The link between a welding robot's roll joint and its wrist. Origin where the roll axis (x) meets the link's back face; y left, z up.

- Back: a 98 mm spigot, 6 mm deep; twelve M4 and a 4 mm pin on an 89 mm circle.
- Bend axis: along y at x = 380. On the left a reducer, 70 mm body, flange face at y = 60, twelve M3 on 76 mm. On the right a 72 mm bearing, y = -61.5 to -70.5.
- Between them swings the wrist, from y = -60 to 53.
- A 28 mm torch cable leaves a 54 mm tube on the roll axis at x = 166 and crosses open space to the wrist. The tube turns in a bush of 58 mm outside.
- Two belt motors on plates at y = 62 and -70, centred on x = 155, z = 14, each on four M4, 18 x 76 mm.
- Loads: 310 N m bending at the back, 55 N m roll.
- Spatter; 3,000 a year.

The wrist swings between two supports and the cable needs open space behind it, so the link is a fork, open over its front 265 mm. It is cast in A356 and heat treated to T6. At 3,000 a year a metal die pays, with a sand core for the inner room and the fork.

Beside the wrist each cheek is 8 mm thick, but 6 mm under the reducer's flange, with a rim 9 mm wide round it. The rim stiffens the cheek and takes M4 threads for a cover, under which the belt runs. The fork is milled to 115 mm, which leaves the wrist 1 mm on each side.

The 70 mm reducer seat gets its final cut from the right, through the 72 mm bearing seat, so both lie on one line.

Bending at the back puts 4 × 310 / (12 × 0.089) = 1.2 kN on the worst M4 screw, well below its preload. Bosses carry the motor plates, and another on the roll axis holds the tube's bush.

CAD program (CadQuery, mm):

```python
"""Forearm. Here x counts from a point 260 mm behind the brief's origin: the back face is at x = 260, the bend axis at x = 640.
J4 is the roll joint, J5 the wrist's bend and J6 the turn of the tool flange."""

import math
import cadquery as cq


def circle_of(d, count, start=0, at=(0, 0)):
    turns = [math.radians(start + k * 360 / count) for k in range(count)]
    return [(at[0] + d / 2 * math.cos(t), at[1] + d / 2 * math.sin(t)) for t in turns]


def grid_of(us, vs):
    return [(u, v) for u in us for v in vs]


def oblong(u0, u1, v0, v1, r=0):
    return [(u0, v0, r), (u1, v0, r), (u1, v1, r), (u0, v1, r)]


WRIST = (640, 0)
DRAFT = 2
STOCK = 3
LEAD = 0.5
ZERO_KEY = 6  # width of the zeroing slots: at the home positions of J4 and J5 each lies in line with one in the neighbour, and the two take a gauge of key steel
PITCH = {4: 0.7, 5: 0.8}
B6811_OUTSIDE = 72
J4_ZERO_R = 69
ROLL_BORE = 75
SLEEVE_END_X = 266
SLEEVE_PILOT = 98
ROLL_CIRCLE = 89
ROLL_HOLES = circle_of(ROLL_CIRCLE, 12, 15)
ROLL_DOWEL = circle_of(ROLL_CIRCLE, 1)
GUIDE_HOLE = 58
GUIDE_BOSS_X = (412, 440)
GUIDE_BUSH_L = 8
GUIDE_GROOVE = 3
FOREARM_BACK = 260
CHEEK_L = 54
CHEEK_R = -61
SEAM_L = 70
SEAM_R = -74
RIM = 9
CHEEK = [(640, 0, 51), (385, -428, 500), (288, 38, 26), (304, -5, 42), (490, -440, -400)]  # circles at the seams: x, z, radius
FORK = [(428, CHEEK_R + STOCK, 46), (760, CHEEK_R + STOCK, 8), (760, CHEEK_L - STOCK, 8), (535, CHEEK_L - STOCK, 150), (428, 30, 36)]
COVER_SCREWS = [(350, 66), (436, 65), (508, 60), (580, 54), (676, 29), (668, -37), (570, -40), (505, -36), (432, -38), (342, -41), (266, 18)]  # each moves to the middle of the rim
TOP_HOLES = grid_of((462,), (-63, 49))
TOP_HOLES_Z = 66
J5_PULLEY, J6_SMALL, J6_LARGE = (5, 20), (3, 20), (3, 74)  # pitch, count
J5_BELT_L, J6_BELT_L, DRIVE_Z = 550, 594, 14
J5_PLATE_Y = 62
J6_PLATE_Y = -70
PLATE_SLOTS = grid_of((-9, 9), (-38, 38))
J5_SEAT_Y = 60
J5_BODY_D = 70
J5_CASE_HOLES = circle_of(76, 12, 15, WRIST)
WAYS = {"+X": (1, 0, 0), "-X": (-1, 0, 0), "+Y": (0, 1, 0), "-Y": (0, -1, 0), "+Z": (0, 0, 1), "-Z": (0, 0, -1)}


def across(axis, level):
    return cq.Workplane({"X": "YZ", "Y": "XZ", "Z": "XY"}[axis]).workplane(offset=-level if axis == "Y" else level)


def seat(way, level, at=(0, 0)):
    """The place of a round piece whose +z looks that way."""
    origin = {"X": (level, at[0], at[1]), "Y": (at[0], level, at[1]), "Z": (at[0], at[1], level)}[way[-1]]
    return cq.Location(cq.Plane(origin, WAYS["+Y" if way[-1] == "X" else "+X"], WAYS[way]))


def circles(corners):
    """The circles that round the corners (u, v, radius) of an anticlockwise polygon; a hollow corner's radius is negative."""
    out = []
    for a, b, c in zip([corners[-1], *corners], corners, [*corners[1:], corners[0]]):
        come = (cq.Vector(*b[:2]) - cq.Vector(*a[:2])).normalized()
        go = (cq.Vector(*c[:2]) - cq.Vector(*b[:2])).normalized()
        r = math.copysign(b[2] if len(b) > 2 else 0, come.cross(go).z)
        k = r / (1 + come.dot(go))
        out.append((b[0] - (come.y + go.y) * k, b[1] + (come.x + go.x) * k, r))
    return out


def tangents(wheels):
    """The straight runs of a string laid anticlockwise round circles (u, v, radius): start, end and heading of each."""
    runs = []
    for (u, v, r), (p, q, s) in zip(wheels, [*wheels[1:], wheels[0]]):
        t = math.atan2(q - v, p - u) - math.asin((s - r) / math.hypot(p - u, q - v))
        runs.append((
            cq.Vector(u + r * math.sin(t), v - r * math.cos(t)),
            cq.Vector(p + s * math.sin(t), q - s * math.cos(t)),
            cq.Vector(math.cos(t), math.sin(t)),
        ))
    return runs


def grown(wheels, by):
    return [(u, v, r + by) for u, v, r in wheels]


def wrap(work, wheels):
    """Draws that string on a workplane."""
    runs = tangents(wheels)
    work = work.moveTo(runs[0][0].x, runs[0][0].y)
    for (_, b, _), (c, _, _) in zip(runs, [*runs[1:], runs[0]]):
        work = work.lineTo(b.x, b.y)
        if (c - b).Length > 1e-6:
            work = work.tangentArcPoint((c.x, c.y), relative=False)
    return work.close()


def nearest(wheels, at):
    """The point of that string nearest to another; no circle is wrapped by more than half."""
    at, runs, found = cq.Vector(*at), tangents(wheels), []
    for (a, b, heading), (c, _, after), (u, v, r) in zip(runs, [*runs[1:], runs[0]], [*wheels[1:], wheels[0]]):
        found.append(a + heading * min(max((at - a).dot(heading), 0), (b - a).Length))
        middle = cq.Vector(u, v)
        p = middle + (at - middle).normalized() * abs(r)
        if (p - b).dot(heading) >= 0 and (c - p).dot(after) >= 0:
            found.append(p)
    best = min(found, key=lambda p: (p - at).Length)
    return best.x, best.y


def string_prism(axis, wheels, start, end):
    return wrap(across(axis, start), wheels).extrude(start - end if axis == "Y" else end - start)


def prism(axis, corners, start, end):
    return string_prism(axis, circles(corners), start, end)


def rods(axis, points, d, start, end):
    return across(axis, start).pushPoints(points).circle(d / 2).extrude(start - end if axis == "Y" else end - start)


def turned(profile, *places):
    """Revolves corners (diameter, z, and a radius if rounded) about the z axis of each place."""
    corners = [(d / 2, *rest) for d, *rest in profile]
    piece = wrap(cq.Workplane("XZ"), circles(corners)).revolve(360, (0, 0, 0), (0, 1, 0)).val()
    return cq.Workplane("XY").newObject([piece.moved(place) for place in places])


def slab(wheels, ends, draft=DRAFT):
    """An outline drawn from its parting at y = 0 to two ends, with draft."""
    halves = []
    for end in ends:
        small = grown(wheels, -abs(end) * math.tan(math.radians(draft)))
        halves.append(cq.Solid.makeLoft([wrap(across("Y", 0), wheels).val(), wrap(across("Y", end), small).val()], True))
    return cq.Workplane(obj=halves[0]).union(cq.Workplane(obj=halves[1]))


def bore(way, floor, top, d, at=(0, 0), lead=0):
    deep = abs(top - floor)
    mouth = [(d, deep - lead), (d + 2 * lead, deep)] if lead else [(d, deep)]
    return turned([(0, 0), (d, 0), *mouth, (0, deep)], seat(way, floor, at))


def drilled(way, level, points, d, depth, core, deep):
    """Holes with the drill's deeper core below them."""
    tip = core / 2 * math.tan(math.radians(20))  # Carbide drills have a 140 degree point
    profile = [(0, -deep - tip), (core, -deep), (core, -depth), (d, -depth), (d, 0), (0, 0)]
    return turned(profile, *[seat(way, level, at) for at in points])


def tapped(way, level, points, d, depth):
    return drilled(way, level, points, d, depth, d - PITCH[d], depth + 2 * PITCH[d])


def reamed(way, level, points, d, depth):
    return drilled(way, level, points, d, depth, d - 0.2, depth + 1)


def zero_slot(floor, top, *ends):
    return string_prism("Z", [(*at, ZERO_KEY / 2) for at in ends], floor, top)


LEAD_CLIP_R = 34
LEAD_CLIP_SPAN = 13.5
FOREARM_CLIP_HOLE = (320, LEAD_CLIP_R + LEAD_CLIP_SPAN)
FOREARM_CLIP_Y = 42


def belt_centres(length, small, large):
    """Centre distance of two pulleys in a belt of that pitch length."""
    (pitch, few), (_, many) = small, large
    spare, step = length - pitch * (few + many) / 2, pitch * (many - few) / math.pi
    return (spare + math.sqrt(spare ** 2 - 2 * step ** 2)) / 4


J5_DRIVE, J6_DRIVE = [
    (WRIST[0] - math.sqrt(c ** 2 - DRIVE_Z ** 2), DRIVE_Z)
    for c in (belt_centres(J5_BELT_L, J5_PULLEY, J5_PULLEY), belt_centres(J6_BELT_L, J6_SMALL, J6_LARGE))
]
J5_PLATE_HOLES, J6_PLATE_HOLES = [[(at[0] + u, at[1] + v) for u, v in PLATE_SLOTS] for at in (J5_DRIVE, J6_DRIVE)]
RIM_POINTS = [nearest(grown(CHEEK, -RIM / 2), at) for at in COVER_SCREWS]
GUIDE_LIP_X = GUIDE_BOSS_X[0] + GUIDE_BUSH_L + GUIDE_GROOVE
FOREARM_DRAFT, J5_ZERO_R, CHEEK_FACES = 1.2, 48, oblong(512, 720, CHEEK_R, CHEEK_L, 30)


def forearm_skin():
    back = FOREARM_BACK - STOCK
    barrel = turned([(0, back), (130, back), (130, 276, 8), (84, 330), (0, 330)], seat("+X", 0))
    # zeroing lug
    lug = slab(circles(oblong(back, FOREARM_BACK + 16, 56, J4_ZERO_R + 4, 3)), [9, -9])
    lug = lug.faces("<Y or >Y").edges().fillet(2)
    return slab(grown(CHEEK, 1.6), [SEAM_L + STOCK, SEAM_R - STOCK], FOREARM_DRAFT).union(barrel).union(lug)


def forearm_core():
    # the room under the covers
    core = string_prism("Y", grown(CHEEK, -RIM), SEAM_R - STOCK, SEAM_L + STOCK)
    core = core.cut(prism("Z", [(421, -69, 53), (760, -69), (760, J5_SEAT_Y + 2), (532, J5_SEAT_Y + 2, 150), (421, 35, 42)], -70, 90))
    core = core.cut(rods("X", [(0, 0)], GUIDE_HOLE + 9, *GUIDE_BOSS_X))
    for low, high in ((-50, DRIVE_Z - 31), (DRIVE_Z + 31, 80)):
        for start, end in ((J5_PLATE_Y - 16, J5_PLATE_Y + 2), (J6_PLATE_Y - 2, J6_PLATE_Y + 16)):
            core = core.cut(prism("Y", oblong(398, 450, low, high, 5), start, end))
    x, z = FOREARM_CLIP_HOLE
    core = core.cut(prism("Y", oblong(x - 7, x + 7, z - 6, 80, 5), FOREARM_CLIP_Y - 14, FOREARM_CLIP_Y + 2))
    boss = turned([(0, 0), (104, 0), (104 - 2 * 23 * math.tan(math.radians(DRAFT)), 23, 3), (0, 23)], seat("+X", FOREARM_BACK))
    return (
        core.cut(boss)
        .union(rods("X", [(0, 0)], ROLL_BORE - 5, FOREARM_BACK - STOCK, 300))
        .union(rods("X", [(0, 0)], GUIDE_HOLE - 3, 400, 470))
        .cut(rods("Z", TOP_HOLES, 14, TOP_HOLES_Z - 15, 80))
        .union(prism("Z", FORK, -90, 110))
    )


forearm = forearm_skin().cut(forearm_core())

# left seam, J5 motor plate seat, J5 reducer face and seat
forearm = (
    forearm.cut(prism("Y", oblong(255, 696, -56, 78), SEAM_L, SEAM_L + STOCK))
    .cut(prism("Y", oblong(J5_DRIVE[0] - 23, J5_DRIVE[0] + 40, DRIVE_Z - 46, DRIVE_Z + 46, 6), J5_PLATE_Y, SEAM_L))
    .cut(bore("+Y", J5_SEAT_Y, SEAM_L, 83, WRIST))
    .cut(bore("+Y", CHEEK_L - STOCK - 1, J5_SEAT_Y, J5_BODY_D - 0.5, WRIST, LEAD + 0.25))
    .cut(rods("Y", J5_CASE_HOLES, 3, CHEEK_L, J5_SEAT_Y))  # J5 reducer threads
    .cut(tapped("+Y", J5_PLATE_Y, J5_PLATE_HOLES, 4, 9))  # motor plate threads
    .cut(tapped("+Y", SEAM_L, RIM_POINTS, 4, 8))  # cover threads
    .cut(rods("Y", [FOREARM_CLIP_HOLE], 17, FOREARM_CLIP_Y, FOREARM_CLIP_Y + 2))  # clip spot face
    .cut(tapped("+Y", FOREARM_CLIP_Y, [FOREARM_CLIP_HOLE], 4, 8))  # clip thread
)

# right seam, J6 motor plate seat, pivot bearing seat, J5 reducer seat in line
forearm = (
    forearm.cut(prism("Y", oblong(255, 696, -56, 78), SEAM_R, SEAM_R - STOCK))
    .cut(prism("Y", oblong(J6_DRIVE[0] - 23, J6_DRIVE[0] + 40, DRIVE_Z - 46, DRIVE_Z + 46, 6), J6_PLATE_Y, SEAM_R))
    .cut(bore("-Y", CHEEK_R + STOCK + 1, -69, B6811_OUTSIDE, WRIST, LEAD))
    .cut(rods("Y", [WRIST], J5_BODY_D, CHEEK_L - STOCK - 1, J5_SEAT_Y + 1))
    .cut(tapped("-Y", J6_PLATE_Y, J6_PLATE_HOLES, 4, 9))  # motor plate threads
    .cut(tapped("-Y", SEAM_R, RIM_POINTS, 4, 8))  # cover threads
)

# back, sleeve seat, lead way, guide tube way and guide bush seat
forearm = (
    forearm.cut(prism("X", oblong(-68, 68, -68, 76), FOREARM_BACK, FOREARM_BACK - STOCK))
    .cut(bore("-X", SLEEVE_END_X, FOREARM_BACK, SLEEVE_PILOT, lead=LEAD))
    .cut(bore("-X", 286, SLEEVE_END_X, ROLL_BORE + 3))
    .cut(tapped("-X", SLEEVE_END_X, ROLL_HOLES, 4, 12))  # roll shaft threads
    .cut(reamed("-X", SLEEVE_END_X, ROLL_DOWEL, 4, 8))  # dowel hole
    .cut(rods("X", [(0, 0)], GUIDE_HOLE - 2, *GUIDE_BOSS_X))
    .cut(rods("X", [(0, 0)], GUIDE_HOLE, GUIDE_BOSS_X[0], GUIDE_LIP_X))
)

# cheek faces, accessory spot faces and threads, zero slots
forearm = (
    forearm.cut(prism("Z", CHEEK_FACES, -54, 66))
    .cut(rods("Z", TOP_HOLES, 12, TOP_HOLES_Z, TOP_HOLES_Z + 4))
    .cut(tapped("+Z", TOP_HOLES_Z, TOP_HOLES, 5, 9))
    .cut(zero_slot(J4_ZERO_R, J4_ZERO_R + 4, (FOREARM_BACK - 4, 0), (FOREARM_BACK + 18, 0)))
    .cut(zero_slot(J5_ZERO_R, J5_ZERO_R + 4, (WRIST[0], CHEEK_L - 2), (WRIST[0], CHEEK_L + 8)))
)

result = forearm
```
